The body of a small satellite is two thin aluminium tubes, 280 mm outside, set end to end; each tube end needs a ring, 48 a year. Angles count round the tube's axis. The bulkhead and the 4 mm frames that it meets have 5.5 mm holes for M5 screws on radius 153, at 19 degrees and every 45 on. Between the tubes two rings face each other through a frame, one turned over, and the same screws must pass one and hold in the other. Joints are located by two 4 mm pins on radius 146, near 0 and 180 degrees. Each frame is also held alone by M4 screws on radius 146 at 45, 135, 225 and 315 degrees. Equipment panels may sit on any of eight flats 152 mm from the axis, facing 0, 45, 90 degrees and so on, each with two M4 screws 70 mm apart, 6 mm from the ring's end face. At launch up to 3.9 kN passes a joint.

One ring shape has to serve all four tube ends. I make it an octagon, 304 mm across flats, cut by laser from 12 mm 6061 plate; the panels' M4 threads then sit in mid-thickness. The bore is 280.4, which leaves 0.2 mm for adhesive. The bond, about 11.5 mm x 880 mm, sees 3,900 / 10,100 = 0.4 MPa.

Near each corner lie an M5 thread and a plain 5.5 hole, 3.5 degrees either side. Turned over, a ring puts its plain holes over the other's threads. The pins work the same way: two 3.98 holes take pressed dowels, and 7 degrees from them lie a 4.02 hole and a radial slot of 4.02 x 5. The slot sets the angle but forgives about 0.5 mm either way in the pins' distance. Slot and reamed holes are milled in one set-up, the rest is drilled in a jig. The panel threads are 12 mm deep and stop short of the bore. Black anodising follows, with the pin holes and the slot plugged: a film of 0.01 mm would narrow them to about 4.01, and a pin may measure 4.012.

CAD program (build123d, mm):

```python
"""Tube ring."""

import math
from functools import cache
from build123d import *

CLEAR = {2: 2.4, 2.5: 2.9, 3: 3.4, 4: 4.5, 5: 5.5, 6: 6.6}  # clearance holes
TUBE_D = 280
TUBE_GLUE = 0.2
RING_FLAT, RING_T, RING_BOLT_R, RING_DOWEL_R = 152, 12, 153, 146
RING_CORNERS, RING_PAIR = [22.5 + 45 * k for k in range(8)], 3.5  # a tapped and a plain hole lie so many degrees either side of each corner
RING_DOWELS, FRAME_SCREWS = (0, 180), (45, 135, 225, 315)  # a pressed dowel and a seat for one lie RING_PAIR either side of each of RING_DOWELS
DOWEL_SLIP, DOWEL_SLOT = 4.02, 5  # of each pair of dowels, one slips into a reamed hole and the other into a radial slot of this length
DOWEL_PRESS = 3.98  # in a tube ring, where nothing else holds a dowel along its axis
PANEL_SCREW_Y = 35


def sin(a):
    return math.sin(math.radians(a))


def cos(a):
    return math.cos(math.radians(a))


def clock(r, a):
    """x and y of the point at radius r and clock angle a, which counts from +y towards -x."""
    return -r * sin(a), r * cos(a)


def face_at(origin, normal, x_dir=None):
    return Plane(origin=origin, x_dir=x_dir, z_dir=normal)


def holes(plane, points, d, depth):
    """Holes that go into the part from a plane whose normal points out of it."""
    with Locations(*[plane.location * Pos(*p) for p in points]):
        Cylinder(d / 2, depth, align=(Align.CENTER, Align.CENTER, Align.MAX), mode=Mode.SUBTRACT)


def through(points, d):
    """Holes through the whole part, along z."""
    holes(Plane.XY.offset(500), points, d, 1000)


CUT = Mode.SUBTRACT
RING_BOLTS = [clock(RING_BOLT_R, a - RING_PAIR) for a in RING_CORNERS]
DOWELS, DOWEL_SEATS = [[clock(RING_DOWEL_R, a + s * RING_PAIR) for a in RING_DOWELS] for s in (1, -1)]


def dowel_slot(point):
    """Lies along the radius, so that it clocks a piece whatever the distance between its two dowels."""
    with BuildSketch() as sketch:
        with Locations(Pos(*point) * Rot(0, 0, math.degrees(math.atan2(point[1], point[0])))):
            SlotOverall(DOWEL_SLOT, DOWEL_SLIP)
    return sketch.sketch


def dowel_seats(pair, depth):
    """A hole for the first dowel of a pair, and a slot for the second."""
    through(pair[:1], DOWEL_SLIP)
    extrude(dowel_slot(pair[1]), depth, dir=(0, 0, 1), mode=CUT)


@cache
def make_tube_ring():
    """Bonded to a tube's end on a jig, which holds both rings by their faces and dowel holes, parallel and 400 apart over their outer faces.
    Both rings of the front tube are turned over: their plain holes then lie over the others' threads, and a long straight key reaches the screws through the foremost ring;
    their hole and slot lie over the others' pressed dowels"""
    with BuildPart() as part:
        with BuildSketch():
            RegularPolygon(RING_FLAT, 8, major_radius=False, rotation=22.5)
            Circle(TUBE_D / 2 + TUBE_GLUE, mode=CUT)
        extrude(amount=RING_T)
        through(RING_BOLTS, 5)
        through([clock(RING_BOLT_R, a + RING_PAIR) for a in RING_CORNERS], CLEAR[5])
        through([clock(RING_DOWEL_R, a) for a in FRAME_SCREWS], 4)
        through(DOWELS, DOWEL_PRESS)
        dowel_seats(DOWEL_SEATS, RING_T)
        for a in range(0, 360, 45):
            holes(face_at((*clock(RING_FLAT, a), RING_T / 2), (*clock(1, a), 0), (0, 0, 1)), [(0, -PANEL_SCREW_Y), (0, PANEL_SCREW_Y)], 4, 12)
    return part.part


result = make_tube_ring()
```
